- Carries a display mast on a robot's aluminium tray and passes its loads to the frame below.
- Datum: tray top; x = 0 at the mast's rear face, forward positive; y = 0 on the centre line.
- Mast: stands on this part, x 0 to 84, y ±20.
- Steel bracket plate that holds the mast: upright, welded on top, x -2 to 156, y -20 to -29.5. Its two ribs reach y -105.5.
- Frame: M8 nuts under the tray at x 51 and 141, y ±98.
- Load: 155 N sideways, 1260 mm above this part.
- Room: rear wall at x -5.5. A stop-button cup hangs on it. Its flange, y 87 to 157, reaches forward to x -3 and down to 0.7 mm above the tray. Its round body, 65 mm across and centred at y 122, 35.7 mm above the tray, reaches x 11.5. Its lower studs, at y 93 and 151, 6.7 mm above the tray, reach x 3. Cable grommets begin at x 174.
- Indoors; 200 a year.

The push makes 155 x 1.26 = 195 N m. Over bolts 196 mm apart that is 1 kN on each side, or 500 N a bolt. On the side without ribs the plate must carry this from the bracket to the bolts, 118 mm away. A plate 166 mm long and 7.94 mm thick then sees 1000 x 118 / 1744 = 68 MPa, against 235 for S235. The same steel welds to the bracket and ribs.

I cut it flat by laser, 166 x 232 mm. It runs from x -2 to 164, so the whole bracket stands on it, with 3.5 mm left to the rear wall and 10 to the grommets. The width leaves 18 mm from bolt centre to edge. The four holes are 9 mm.

The rear corners are cut off by 36 mm. With square corners the plate would run into the stop-button cup, which hangs lower than the plate's top. The corners are rounded to 10 mm.

The model, in CadQuery:

```python
"""Foot base. Here x = 0 is the robot's middle: the mast's rear face, the brief's x = 0, lies at x = -376. z = 0 is the tray's top."""

import cadquery as cq

FLANGE_HOLE_Y = 98
FOOT_BOLT_X = (-325, -235)
BASE_T = 7.94
BASE_X = (-378, -212)
BASE_W = 232
BASE_CHAMFER = 36
CLEAR = {3: 3.4, 4: 4.5, 5: 5.5, 6: 6.6, 8: 9}  # ISO 273 medium


def both(xs, y):
    return [(x, side * y) for x in xs for side in (-1, 1)]


base = (
    cq.Workplane("XY", origin=(sum(BASE_X) / 2, 0, 0))
    .rect(BASE_X[1] - BASE_X[0], BASE_W)
    .extrude(BASE_T)
    .edges("|Z and <X")
    .chamfer(BASE_CHAMFER)
    .edges("|Z")
    .fillet(10)
    .faces(">Z")
    .workplane(origin=(0, 0, 0))
    .pushPoints(both(FOOT_BOLT_X, FLANGE_HOLE_Y))
    .hole(CLEAR[8])
)

result = base
```
